Under the nose of a quadcopter's 3 mm deck goes a piece that reinforces it against knocks from below. Two posts stand on the deck at (±15.7, -90) from the aircraft's centre, nose toward -y, and their M3 screws come up from below through this piece. The deck's front edge has two blunt horns reaching to y -103.8, about 11 mm either side of the middle, and the piece must back them fully. One horn may take a 50 N upward knock. Make 10,000 a year.

The horns stick out 13.8 mm beyond the screws, so a 50 N knock on one bends its side with 690 N mm. I let the lip carry that alone, without counting on the deck. At the screw hole each side keeps 7 mm of net width. In 7075-T6, 2.5 mm thick, the stress there is about 95 MPa, far below yield.

The front edge follows the deck's nose, so nothing stands out to catch. The rear edge runs just behind the screws and is cut forward between them, where the metal would do little.

It is a flat plate routed from sheet with a 3 mm cutter. The two post screws are its only fixing, so a scraped lip is changed without touching the deck.

The part in CadQuery (millimetres):

```python
"""Front lip."""

import math
import cadquery as cq

M3_CLEAR = 3.2
FRONT_LIP_T = 2.5


def pair(x, y):
    return [(x, y), (-x, y)]


FRONT_POSTS = pair(15.7, -90)
NOSE_HALF = [(0, -101.8, 20), (7.3, -101, 1.6), (9, -103.8, 1.5), (12.6, -103.8, 3), (18, -97.5, 10), (20, -89.5, 5)]
FRONT_LIP_HALF = NOSE_HALF + [(18.5, -85, 2.5), (12, -85, 2.5), (8, -93, 4)]


def mirrored(half):
    """The whole outline from its +x side."""
    return half + [(-x, y, r) for x, y, r in reversed(half) if x]


def outline(corners):
    """A closed wire with straight sides and an arc at each corner."""
    arcs = []
    for before, (x, y, radius), after in zip(corners[-1:] + corners[:-1], corners, corners[1:] + corners[:1]):
        at = cq.Vector(x, y)
        back, on = (cq.Vector(*before[:2]) - at).normalized(), (cq.Vector(*after[:2]) - at).normalized()
        half = back.getAngle(on) / 2
        reach = radius / math.tan(half)
        middle = at + (back + on).normalized() * (radius / math.sin(half) - radius)
        arcs.append([(p.x, p.y) for p in (at + back * reach, middle, at + on * reach)])

    start, middle, end = arcs[0]
    wire = cq.Workplane("XY").moveTo(*start).threePointArc(middle, end)
    for start, middle, end in arcs[1:]:
        wire = wire.lineTo(*start).threePointArc(middle, end)
    return wire.close()


result = (
    outline(mirrored(FRONT_LIP_HALF))
    .extrude(FRONT_LIP_T)
    .faces(">Z")
    .workplane(origin=(0, 0, FRONT_LIP_T))
    .pushPoints(FRONT_POSTS)
    .hole(M3_CLEAR)
)
```
